A pneumatic piston is held on its rod by this nut, which also has to plug a seal in the rear cap so that trapped air brakes the return stroke. z = 0 is the piston's rear face, rearward positive; sizes in mm.
- Rod: 11.97 pilot up to z = 4, relief to 7, M10 x 1.25 to 19.
- The nut closes a 14.4 O-ring recess at z = 0.
- Seal: works on 18, free lip 17.1, lip at z = 8 when fully retracted. Seal float and rod play add up to 0.6 sideways. Braking covers the last 20 mm.
- Room: a 21 bore with its floor at z = 38.5.
- Tightened from the rear to 15 N m, about 7.5 kN; the pull adds 1,056 N.
- Entry at up to 1 m/s.
- 12,000 a year.

One piece does both jobs, so its sealing diameter must run true to the rod. A 12 mm pilot bore, 5.5 mm deep, centres it on the stub, since a thread alone would let it sit off axis. Pilot, thread and the 18 mm outside are turned in one chucking.

Free-cutting steel suits the turning and gives the M10 thread more strength than aluminium would. Zinc plating protects it.

The 18 mm diameter ends at z = 28, which gives the 20 mm of braking. A further 4 mm taper to 14.5 mm. That nose clears the lip by 1.3 mm a side against 0.6 mm of misalignment. The total of 32 mm stays 6.5 mm off the pocket's floor.

Outside flats would leak at the seal, so the drive is a broached socket for a 10 mm key, 7 mm deep, with chip room below it.

CAD program (CadQuery, mm):

```python
"""Piston nut."""

import math

import cadquery as cq

LEAD_IN = 0.5
BREAK = 0.3
STUB_PILOT_L = 4
STUB_THREAD_D = 10
PISTON_BORE = 12
SLEEVE_D, SLEEVE_L = 18, 30  # cushions the last 20 mm
SLEEVE_NOSE_L = 2
PISTON_NUT_NOSE_D, PISTON_NUT_NOSE_L = 14.5, 4
PISTON_NUT_L = SLEEVE_L - SLEEVE_NOSE_L + PISTON_NUT_NOSE_L
PISTON_NUT_PILOT_L = STUB_PILOT_L + 1.5
KEY_AF, KEY_DEPTH = 10.1, 7  # for a 10 mm key
KEY_HOLE_D, KEY_HOLE_DEPTH = 10.3, 9


def section(*points):
    """Half section of a round piece, from (diameter, z) corners."""
    return cq.Workplane("XZ").polyline([(d / 2, z) for d, z in points]).close()


# Pilot bore, thread, sealing diameter and entry taper
nut = (
    section((PISTON_BORE, 0), (SLEEVE_D, 0), (SLEEVE_D, PISTON_NUT_L - PISTON_NUT_NOSE_L), (PISTON_NUT_NOSE_D, PISTON_NUT_L), (STUB_THREAD_D, PISTON_NUT_L),
            (STUB_THREAD_D, PISTON_NUT_PILOT_L), (PISTON_BORE, PISTON_NUT_PILOT_L))
    .revolve(360, (0, 0), (0, 1))
    .faces("<Z").edges(cq.selectors.RadiusNthSelector(0)).chamfer(BREAK)
)

# Hexagon socket, with room for the broach's chips under it
nut = (
    nut.faces(">Z").workplane(origin=(0, 0, PISTON_NUT_L))
    .cskHole(KEY_HOLE_D, KEY_HOLE_D + 2 * LEAD_IN, 90, depth=KEY_HOLE_DEPTH)
)
socket = (
    cq.Workplane("XY", origin=(0, 0, PISTON_NUT_L))
    .polygon(6, KEY_AF / math.cos(math.pi / 6))
    .extrude(-KEY_DEPTH)
)

result = nut.cut(socket)
```
